We need the end piece that joins a push rod to its lever in a pallet truck's lift. The rod has an M20 end and only ever pushes, with up to 37 kN. Its length is set at assembly by turning it.

Datum is the pin's axis, with x along the rod. The 25 mm pin runs in two dry bushes, 25 x 28 x 25, side by side, and the lever's cheeks stand 52 apart.

The same shape, with a left-hand thread, goes on the rod's other end. There the fork's top face is 20 mm above the pin's axis with the forks down, but only 17.6 at the closest during the lift, and at full lift a 25 mm shaft comes to lie 21 mm along the rod and 23.5 to one side.

Quantity: 400 a year, plus 400 left-handed.

Because the rod only pushes, the load passes from the bushes straight into the shank. The ring behind them just holds the bushes, so 3.5 mm of wall is enough there and the eye's radius can be 17.5, which stays 0.1 under the fork's top face at the closest. It can't be any larger.

I mill it from C45 bar, 50 wide for the two bushes and 35 high. The shaft at the other end would hit a straight shank, so a waist of radius 14 is cut there, leaving about 1 mm of clearance. Both sides have it, and the piece can't be fitted wrong way up. The waist still has 18.8 x 50 = 940 mm², or 39 MPa.

The shank ends 76 from the pin. Its M20 thread is 34 deep, which leaves room to screw the rod in and out when setting the fork's height.

The model, in build123d:

```python
"""Rod eye. The pin lies along z, the rod along x."""

import math
from build123d import *

UP = (0, 0, 1)
RIGHT = (1, 0, 0)
BACK = (0, 1, 0)
MAIN_BUSH_D = 28
MAIN_BUSH_L = 25
EYE_W = 2 * MAIN_BUSH_L
EYE_R = 17.5
EYE_L = 76
EYE_WAIST_R, EYE_WAIST_ANGLE = 14, 48  # the waist clears the 25 mm shaft at the rod's other end
ROD_THREAD = 20
EYE_THREAD_L = 34


def at(x, y, z, way=UP, across=None):
    """The place whose z axis points along way."""
    return Plane((x, y, z), x_dir=across or (BACK if abs(Vector(way).X) > 0.9 else RIGHT), z_dir=way).location


def polar(r, degrees):
    return r * math.cos(math.radians(degrees)), r * math.sin(math.radians(degrees))


def holes(d, *points, mode=Mode.SUBTRACT):
    with Locations(*points):
        Circle(d / 2, mode=mode)


def tapped(d, depth, *places):
    """Blind threads at their major diameter, with the tap drill's run-on and point below."""
    pitch = {3: 0.5, 4: 0.7, 5: 0.8, 6: 1, 8: 1.25, 10: 1.5, 12: 1.75, 20: 2.5}[d]
    core, floor = d - pitch, -depth - 2 * pitch
    with Locations(*places):
        add(solid_of((0, 0), (d, 0), (d, -depth), (core, -depth), (core, floor), (0, floor - 0.3 * core)), mode=Mode.SUBTRACT)


def profile(*corners):
    """Half section through (diameter, z) corners; a third number chamfers that corner."""
    points = []
    for before, corner, after in zip((corners[-1], *corners), corners, (*corners[1:], corners[0])):
        p = Vector(corner[0] / 2, 0, corner[1])
        points += [p + (Vector(n[0] / 2, 0, n[1]) - p).normalized() * corner[2] for n in (before, after)] if len(corner) > 2 else [p]
    return Face(Wire.make_polygon(points))


def solid_of(*corners):
    with BuildPart() as part:
        revolve(profile(*corners), Axis.Z)
    return part.part


def eye_waist():
    """The waist's centre, and its ends on the round and on the shank."""
    centre = polar(EYE_R + EYE_WAIST_R, EYE_WAIST_ANGLE)
    return centre, polar(EYE_R, EYE_WAIST_ANGLE), (centre[0] + math.sqrt(EYE_WAIST_R**2 - (centre[1] - EYE_R) ** 2), EYE_R)


_, near, far = eye_waist()
with BuildPart() as eye:
    with BuildSketch():
        with BuildLine() as half:
            RadiusArc((-EYE_R, 0), near, EYE_R)
            RadiusArc(near, far, -EYE_WAIST_R)
            Polyline(far, (EYE_L, EYE_R), (EYE_L, 0))
            mirror(half.line, Plane.XZ)
        make_face()
        holes(MAIN_BUSH_D, (0, 0))
    extrude(amount=EYE_W / 2, both=True)
    tapped(ROD_THREAD, EYE_THREAD_L, at(EYE_L, 0, 0, RIGHT))

result = eye.part
```
